Accessories on a drone clip to round bars under its battery floor. Each bar is held at two places, 126 mm apart, by the part wanted here, and reaches up to 92 mm past them. Origin: the bar's axis.

- Bar: thin aluminium tube, 12 mm outside, 0.5 mm wall. It must not be drilled, slide or turn, and must come out for replacement.
- The floor's underside is 10 mm above the axis. It is drilled 3.4 mm at 8.7 mm either side of the axis, and screws come from above.
- Worst load: an accessory at the bar's end in a hard landing pulls down with 160 N.
- Accessories need the bar free: take up no more than 10 mm of its length.
- Height below the bar is precious; stay within 17 mm of the axis.
- Need: 480 a year.

A thin tube that may not be drilled has to be gripped all round. The hanger is a ring, bored 12.05 with a wall of 2.3 mm, slit below and closed by one M2.5 screw. Loosened, it lets the bar slide out once an end cap is off.

Above the ring a foot, 24 wide and 5.5 thick, lies flat on the floor. Two M3 threads, 8.7 mm either side, take screws from above. The 160 N pulls 92 mm beyond the nearer hanger and levers on the other, 126 mm behind, so the nearer one carries 160 x 218 / 126 = 277 N. That is 138 N a screw, still light work for an M3.

The whole piece is 8 mm wide along the bar. The clamp lug is only 9.2 mm across and ends 14.7 mm below the axis, within the room allowed.

One profile gives nearly all the shape, so 6061 is bored, profiled and slit in one set-up on a foot that is then faced off. A jig guides the screw holes.

The model, in build123d:

```python
"""Rail hanger. Its origin is on the rail's axis, which runs along z; y points up."""

import math
from build123d import *

SLIP = 0.05
FLOOR_Z = 446
RAIL_D = 12
RAIL_Z = 436
HANGER_SCREW_X, HANGER_LUG, HANGER_LUG_Z = 8.7, 4.6, -11.5
CUT = Mode.SUBTRACT
UP = (0, 0, 1)
RIGHT = (1, 0, 0)
LEFT = (-1, 0, 0)
FORE = (0, -1, 0)
SIDES = (1, -1)
CLEAR = {2.5: 2.9, 3: 3.4, 4: 4.5, 5: 5.5}


def seat(at, way=UP):
    return Plane(at, z_dir=way).location


def rod(at, way, d, length, mode=Mode.ADD):
    with Locations(seat(at, way)):
        Cylinder(d / 2, length, align=(Align.CENTER, Align.CENTER, Align.MIN), mode=mode)


def hole(at, way, d, depth):
    rod(at, way, d, depth, CUT)


def patch(u, v, r=0, mode=Mode.ADD):
    """A rectangle in a sketch, by its two ranges."""
    with Locations(((u[0] + u[1]) / 2, (v[0] + v[1]) / 2)):
        size = abs(u[1] - u[0]), abs(v[1] - v[0])
        RectangleRounded(*size, r, mode=mode) if r else Rectangle(*size, mode=mode)


top = FLOOR_Z - RAIL_Z
with BuildPart() as hanger:
    with BuildSketch() as shape:
        Circle(8.3)
        patch((-12, 12), (top - 5.5, top))
        patch((-HANGER_LUG, HANGER_LUG), (HANGER_LUG_Z - 3.2, 0))
        fillet([v for v in shape.vertices() if abs(math.hypot(v.X, v.Y) - 8.3) < 1e-4 and abs(v.Y) > 1], 1.6)
        Circle((RAIL_D + SLIP) / 2, mode=CUT)
        patch((-1.1, 1.1), (-20, 0), mode=CUT)
    extrude(amount=4, both=True)
    hole((0, HANGER_LUG_Z, 0), RIGHT, CLEAR[2.5], 6)
    hole((0, HANGER_LUG_Z, 0), LEFT, 2.5, 6)
    for s in SIDES:
        hole((s * (HANGER_SCREW_X), top, 0), FORE, 3, 8)

result = hanger.part
```
